Each skid of a small toy drone ends at the rear in a fitting that ties a 2 mm carbon strut to a 1.5 mm carbon skid rod, both glued. Taking the crossing of their axes as datum, the strut rises at 13 degrees from square, leaning forward, and starts 2 mm from the datum, while the rod runs level and ends 7.5 mm behind it; the rod is put in last, from the rear, when struts and front fittings are already fixed. Landings push up with as much as 18 N, and production is 200,000 fittings a year.

The order of assembly sets the shape: a rod that arrives last, from behind, needs a hole right through. The fitting is a straight sleeve, 15 mm long and 3.6 mm across, bored 1.6 mm from end to end, with a lead-in at the rear to find the hole. The rod ends flush with the rear face and is glued along the full 15 mm.

The strut's cup is 4 mm across, reaches 8 mm up the strut's axis and holds 6 mm of it. Its seat is blind and stops above the through bore, so strut glue can't block the rod's way. Both seats are 0.1 mm over the rod.

I mould it in ABS, with a pin through the sleeve seated between the mould's halves. The rear edge is rounded by 0.6 mm.

The part in CadQuery (millimetres):

```python
"""Skid heel."""

import cadquery as cq

LEAD_IN = 0.3
BOND_PLAY = 0.1  # a glued rod's seat is so much over size
DRILL_POINT = 0.3  # of its diameter
SKID_R = 1.8
SKID_ROD = 1.5
RAKE = 13
STRUT_D = 2
STRUT_START = 2
CUP_D, CUP_L = 4, 8
SLEEVE_L = 7.5
STRUT_BORE, ROD_BORE = STRUT_D + BOND_PLAY, SKID_ROD + BOND_PLAY


def turned(section):
    """A half section in x and z, turned about the z axis."""
    return cq.Workplane("XZ").polyline(section).close().revolve(360, (0, 0), (0, 1))


def strut_seat(mouth, depth):
    """A drilled seat, with room for glue and the drill's point beyond the strut's end."""
    depth += BOND_PLAY
    r = STRUT_BORE / 2
    end = mouth - depth
    return turned([(0, mouth), (r + LEAD_IN, mouth), (r, mouth - LEAD_IN), (r, end), (0, end - DRILL_POINT * STRUT_BORE)])


def strut_cup():
    """The socket on a skid fitting, and its bore."""
    section = [(0, 0), (SKID_R - 0.3, 0), (CUP_D / 2, STRUT_START + 0.5), (CUP_D / 2, CUP_L), (0, CUP_L)]
    return [solid.rotate((0, 0, 0), (0, 1, 0), -RAKE) for solid in (turned(section), strut_seat(CUP_L, CUP_L - STRUT_START))]


cup, seat = strut_cup()
heel = (
    cq.Workplane("YZ")
    .circle(SKID_R)
    .extrude(SLEEVE_L, both=True)
    .faces(">X")
    .edges()
    .fillet(0.6)
    .union(cup)
    .cut(seat)
    .faces(">X")
    .workplane()
    .hole(ROD_BORE)
)

result = heel.faces(">X").edges(cq.selectors.RadiusNthSelector(0)).chamfer(LEAD_IN)
```
